Each leg of a small walking toy hangs on one of these; one shape must serve both ends of the shaft, so we need 60,000 a year.

Along the shaft, outward from the robot's middle:
- Shaft: 3 mm steel hexagon up to 11 mm, then a 2.8 mm knurled end up to 15.8 mm, with a flat 1 mm from the axis. Both ends' flats face the same way; the two leg pins must come out opposed.
- Bearing: plain ABS bore from 6.5 to 14.7 mm, 6.2 mm at its outer mouth, narrowing inward at 0.6° a side.
- Leg: bore from 17.5 to 26 mm, 4 mm off the shaft's axis, 5.2 mm at its inner mouth, narrowing outward at 0.6° a side. It stays nearly upright while this part's pin turns right round in it, and needs 0.3 mm of end play under a 2.3 × 8 mm tapping screw with a 6 mm washer.
- Clutch parts press on the inner end, at 6 mm, with 8.6 N.

Worst loads: 105 N mm of torque, and 152 N pulling outward. Light grease.

Acetal slides well on ABS with little grease, so the crank is its own bearing at both places. It is injection moulded, parted at the disc.

The hub is a 6 mm journal and the leg pin is 5 mm. Both taper at the same 0.6° as their bores, so the 0.2 mm of clearance stays even along the length. The pin ends at 26.3 mm, where the washer seats on it and leaves the leg its 0.3 mm there. The disc's face, at 17.3 mm, stands another 0.2 mm clear of the leg, so the leg can slide 0.5 mm in all.

At 105 N mm the pin carries 105/4 = 26 N. With its 1.9 mm screw hole that bends it to about 26 × 4.5/12 = 10 MPa. A disc 14 mm across and 2.4 thick joins pin and hub.

The bore is hexagonal first, for torque, then 2.72 mm with a flat, pressed on the knurl. The flat lies at 90° to the pin, so two of these, facing each other on matching flats, stand opposed. The grip and the hub's bending under 152 N are to be tested.

The model, in build123d:

```python
"""Crank. The hub is the journal; the pin stands on +x, and the bore's flat on +y."""

from math import atan2, copysign, cos, radians, sin, sqrt, tan
from build123d import *

PIN_DRAFT = 0.6  # bosses, ribs and bores
PILOT_D = 1.9
THROW = 4  # crank radius
HIP_FLOOR_Z = 26
SHAFT_AF = 3
SHAFT_L = 31.6
KNURL_D = 2.8
KNURL_L = 4.8
KNURL_FLAT = 1
PRESS_FIT = 0.08
JOURNAL_D = 6
CRANK_END = 6
CRANK_IN = 14.9
CRANK_T = 2.4
CRANK_D = 14
CRANK_PIN_D = 5
END_PLAY = 0.3


def polar(length, angle, start=(0, 0)):
    return start[0] + length * cos(radians(angle)), start[1] + length * sin(radians(angle))


def slope(angle):
    return tan(radians(angle))


def rounded_path(corners, inset=0, closed=True):
    """Lines and arcs through corners (x, y, radius), moved to their left by inset."""
    points, runs = [Vector(c[0], c[1]) for c in corners], []
    for k, point in enumerate(points):
        a, b = (point - points[k - 1]).normalized(), (points[(k + 1) % len(points)] - point).normalized()
        if not closed and k in (0, len(points) - 1):
            a = b = a if k else b
        turn = atan2(a.cross(b).Z, a.dot(b))
        point = point + Vector(-a.Y - b.Y, a.X + b.X) * (inset / (1 + a.dot(b)))
        if corners[k][2]:
            r = max(corners[k][2] - inset * copysign(1, turn), 0.6)
            cut = r * tan(abs(turn) / 2)
            runs.append([point - a * cut, point + (b - a).normalized() * r * (1 / cos(turn / 2) - 1), point + b * cut])
        else:
            runs.append([point])
    with BuildLine() as path:
        for k, run in enumerate(runs):
            if len(run) == 3:
                ThreePointArc(*run)
            if closed or k < len(runs) - 1:
                Line(run[-1], runs[(k + 1) % len(runs)][0])
    return path.wire()


def outline(corners, inset=0):
    return Face(rounded_path(corners, inset))


def ring_of(at, r, count, angle=0):
    return [(*polar(r, angle + k * 360 / count, at), 0) for k in range(count)]


def drafted(face, z0, z1, draft):
    """The face at z0, drawn to z1; it narrows on the way, or widens if the draft is negative."""
    with BuildPart() as block:
        extrude(face.moved(Pos(0, 0, z0)), abs(z1 - z0), dir=(0, 0, z1 - z0))
        if draft:
            sides = [f for f in block.faces() if abs(f.normal_at().Z) < 0.5]
            add(block.solid().draft(sides, Plane((0, 0, z0), z_dir=(0, 0, z1 - z0)), draft), mode=Mode.REPLACE)
    return block.solid()


def pin(at, d, z0, z1, draft=PIN_DRAFT):
    """A round boss or hole, d across at z0; it narrows toward z1, or widens if the draft is negative."""
    plane, length = Plane((at[0], at[1], z0), z_dir=(0, 0, z1 - z0)), abs(z1 - z0)
    return Solid.make_cone(d / 2, d / 2 - length * slope(draft), length, plane) if draft else Solid.make_cylinder(d / 2, length, plane)


def block(x0, x1, y0, y1, z0, z1):
    return Solid.make_box(abs(x1 - x0), abs(y1 - y0), abs(z1 - z0), Plane((min(x0, x1), min(y0, y1), min(z0, z1))))


def lead_in(at, d, z, way, size=0.3):
    """The chamfer at the mouth z of a hole that runs toward way."""
    return pin(at, d + 2 * size + 0.2, z - 0.1 * way, z + (size + 0.1) * way, 45)


def bore(at, d, z0, z1, size=0.3):
    """A drafted hole, d across at its chamfered mouth z0."""
    way = copysign(1, z1 - z0)
    return pin(at, d, z0 - 0.1 * way, z1).fuse(lead_in(at, d, z0, way, size)).solid()


def pilots(places, z0, z1):
    """The holes that tapping screws cut their threads in, open at z0."""
    return [bore(at, PILOT_D, z0, z1, 0.25) for at in places]


def without(shape, *cuts):
    with BuildPart() as part:
        add(shape)
        for cut in cuts:
            add(cut, mode=Mode.SUBTRACT)
    return part.part


def hexagon(across):
    return outline(ring_of((0, 0), across / sqrt(3), 6))


at, face, end, step = (THROW, 0), CRANK_IN + CRANK_T, HIP_FLOOR_Z + END_PLAY, SHAFT_L / 2 - KNURL_L + 0.5
seat = without(pin((0, 0), KNURL_D - PRESS_FIT, step, SHAFT_L / 2, 0), block(-KNURL_D, KNURL_D, KNURL_FLAT, KNURL_D, 0, SHAFT_L))
with BuildPart() as crank:
    add(pin((0, 0), CRANK_D, CRANK_IN, face, 2))
    add(pin((0, 0), JOURNAL_D, CRANK_IN, CRANK_END))
    add(pin(at, CRANK_PIN_D, face, end))
    chamfer(crank.edges().group_by(Axis.Z)[0] + crank.edges().group_by(Axis.Z)[-1], 0.3)
    add([drafted(hexagon(SHAFT_AF), step, CRANK_END, -PIN_DRAFT), seat], mode=Mode.SUBTRACT)
    add(lead_in((0, 0), SHAFT_AF, CRANK_END, 1, 0.4), mode=Mode.SUBTRACT)
    add(pilots([at], end, face), mode=Mode.SUBTRACT)

result = crank.part
```
